A beginner's quadcopter needs a rotor blade that folds for packing and swings aside when it hits something. Two make a rotor, which turns anticlockwise seen from above.

Heights are from the top of the hub's lower bar.

- Pivot post: 3.2 mm, 7.5 mm from the rotor's axis. The upper bar's underside is at 2.4 mm.
- Both bars are rounded at 3.7 to 4.1 mm beyond the pivot.
- The blade swings at least 100° to either side of the bar.
- Lift 0.55 N per blade at up to 7,000 rpm.
- The next rotor, of equal size, has its axis 172 mm away.
- The motor pod's dome reaches up to -4.4 mm.
- Cheap to replace; must bend before it breaks.
- 400,000 a year.

Polypropylene bends where a stiffer plastic would snap, and it is light, so I mould the blade in PP. A large rotor needs less power for the same lift: 72 mm from pivot to tip gives a radius of 79.5 mm and leaves 13 mm to the next rotor.

The eye is 7.0 mm across and 2.2 mm high, with a 3.4 mm hole, so it turns freely on the post and between the bars. The blade leaves it narrow, to pass between the bars, and widens to 16.7 mm in plan at 22 mm out. Pitch falls from 17° there to 12.5° at the tip, where the air meets the blade faster. The leading edge is the high one.

Thickness goes from 1.2 mm at the widest place to 0.9 at the tip. The edges are 0.7 mm so that they fill, with a slight ridge for the parting.

The blade weighs about 0.9 g and pulls with 19 N at full speed. Over the eye's two sides, 7.9 mm², that is 2.4 MPa.

CAD program (CadQuery, mm):

```python
"""Blade A. The pivot's axis is x = y = 0; the top of the hub's lower bar, from which the brief measures, is at z = 14 (BAR_GAP)."""

import math
import cadquery as cq

DRAFT = 1.0  # outer walls
PLAY = 0.2  # running fit between mouldings, on the diameter
BAR_GAP = 14.0
BAR_HIGH = 16.4
POST_D = 3.2
BLADE_ROOT_D = 7.0
BLADE = [(2.2, 2.4, -2.4, 15.3, 2, 1.6), (5, 4.2, -4.5, 15.6, 7, 1.5), (9, 5.5, -7.9, 16.0, 14, 1.4), (14.5, 6.7, -9.8, 16.4, 17, 1.3),
         (22, 7.3, -9.4, 16.6, 17, 1.2),
         (32, 7.4, -8.5, 16.7, 16, 1.15), (48, 6.8, -6.9, 16.8, 14, 1.05), (61, 5.6, -5.6, 17.0, 13, 0.95), (69, 4.6, -4.8, 17.1, 12.5, 0.9),
         (72, 3.5, -4.0, 17.0, 12.5, 0.9)]
BLADE_CAMBER = 0.035  # of the chord
BLADE_EDGE, BLADE_RIDGE = 0.7, 0.04  # the thinnest edge that fills, with draft to both sides of the parting


def tan(degrees):
    return math.tan(math.radians(degrees))


def camber_point(row, f, above=0):
    """The point of a blade's section at the fraction f of the chord behind the leading edge."""
    span, lead, trail, z, pitch, _ = row
    chord = lead - trail
    return cq.Vector(span, lead - f * chord, z - f * chord * tan(pitch) + 4 * BLADE_CAMBER * chord * f * (1 - f) + above)


def blade_section(row):
    fractions, swell = (0, 0.12, 0.35, 0.7, 1), (0, 0.75, 1, 0.6, 0)
    upper, lower = ([camber_point(row, f, way * (BLADE_EDGE + k * (row[5] - BLADE_EDGE)) / 2) for f, k in zip(fractions, swell)]
                    for way in (1, -1))
    edges = [cq.Edge.makeSpline(side, parameters=list(fractions)) for side in (upper, lower)]
    for k, way in ((0, 1), (-1, -1)):
        ridge = camber_point(row, fractions[k]) + cq.Vector(0, way * BLADE_RIDGE, 0)
        edges += [cq.Edge.makeLine(upper[k], ridge), cq.Edge.makeLine(ridge, lower[k])]
    return cq.Wire.assembleEdges(edges)


def make_blade():
    """Blade A turns anticlockwise seen from above."""
    middle, low, high = (BAR_GAP + BAR_HIGH) / 2, BAR_GAP + 0.1, BAR_HIGH - 0.1
    root_r = BLADE_ROOT_D / 2
    face_r = root_r - (high - middle) * tan(DRAFT)
    root = (
        cq.Workplane("XZ")
        .polyline([(0, low), (face_r, low), (root_r, middle), (face_r, high), (0, high)])
        .close()
        .revolve(360, (0, 0, 0), (0, 1, 0))
    )
    bore = cq.Workplane("XY", origin=(0, 0, BAR_GAP)).circle((POST_D + PLAY) / 2).extrude(BAR_HIGH - BAR_GAP)
    blade = cq.Solid.makeLoft([blade_section(row) for row in BLADE])
    return cq.Workplane(obj=blade).union(root).cut(bore)


result = make_blade()
```
